- Dark front window of a robot vacuum's bumper. Two infrared distance sensors look out through it, and it should hide them.
- Datum: floor under the robot's centre, front −y, mm.
- Seat in the bumper: 1.2 deep, up to z 63.5 at the face and 63.2 at the seat's floor, as the upper edge slopes, ending on both sides at y −38. Past these ends the bumper's face is sunk by 0.3. The bumper's face has radius 161.0 at z 40.5 and 160.5 at z 63.5.
- A rubber strip fills the seat below z 40.5 and stands out to radius 162.5.
- Sensor openings behind it: 12 × 9, z 47 to 56, one straight ahead and one 50° round to the robot's right.
- Knocks against furniture several times a minute; cleaned with a damp cloth.
- 100,000 a year.

A dark-tinted polycarbonate looks black yet lets infrared through, and it does not crack when the bumper is knocked. So one plain band can cover both sensors without any holes.

The band is 1.5 mm thick in a seat of 1.2 mm and stands 0.3 mm proud, 0.6 at its ends, so the bumper's edge never shows above it. The rubber strip reaches 1.2 mm further out and meets flat furniture first, which spares the window scratches.

It runs from z 40.6 to 63.15, which leaves 0.1 mm to the strip. Its top edge slopes like the seat's, down to z 62.85 at the back, which leaves 0.4 mm at the bumper's face and 0.35 mm at the seat's floor. A level edge would leave only 0.05 mm at the floor. That is too little for moulding tolerance: a band that sat 0.1 mm high would ride up the seat's sloping edge and lift off the floor.

The ends are cut at y −38.5 and lean by 0.6°, to y −38.7 at the top. That leaves 0.5 mm at their foot, of which tolerance can take 0.4: the band is some 426 mm long, and even at ±0.1% it varies by 0.2 mm at each end, and its seat by as much. With a gap of only 0.1 mm, a long one would bow out of the seat.

The bumper's face leans in by 1.2°, and the window follows it. That lean serves as draft, so the band comes out of a mould that opens upward without slides. Three gates are on the lower edge, where the strip covers their marks: one in the middle and one 50° round to each side. From the middle alone the plastic would have to run 213 mm each way, 142 times the wall's thickness, and polycarbonate readily fills only about 100. With three it runs 73 mm at most, 49 times the thickness, and the weld lines lie 25° to each side of the middle, clear of both sensors. The seat holds the band by a bond.

CAD program (FreeCAD, mm):

```python
"""Bumper window."""

import math

import FreeCAD as App
import Part
from FreeCAD import Vector

DRAFT = 0.6
BODY_R = 161.4
SEAM_Z = 24
DECK_Z = 75
SHOULDER_R = 160.3
WINDOW_Z = 40.5
WINDOW_TOP = 63.5
WINDOW_END = -38
WINDOW_T = 1.2


def outline(points):
    """A polygon through (y, z), upright at x = 0."""
    points = [Vector(0, y, z) for y, z in points]
    return Part.Face(Part.makePolygon(points + points[:1]))


def turned(profile):
    """Revolves a profile of (radius, z) about the upright through the origin."""
    return outline(profile).revolve(Vector(0, 0, 0), Vector(0, 0, 1), 360)


def rim_r(z):
    """The outer radius of the robot's side at a height."""
    return BODY_R + (SHOULDER_R - BODY_R) * (z - SEAM_Z) / (DECK_Z - SEAM_Z)


low, high = WINDOW_Z + 0.1, WINDOW_TOP - 0.35
window = turned([
    (rim_r(low) - WINDOW_T, low),
    (rim_r(low) + 0.3, low),
    (rim_r(high) + 0.3, high),
    (rim_r(high - 0.3) - WINDOW_T, high - 0.3),
])  # the top edge slopes like the seat's

end = WINDOW_END - 0.5  # room for the long band's tolerance
lean = (70 - low) * math.tan(math.radians(DRAFT))
front = outline([(-200, low), (end, low), (end - lean, 70), (-200, 70)])
front.translate(Vector(-200, 0, 0))
window = window.common(front.extrude(Vector(400, 0, 0)))

result = window
Part.show(result)
```
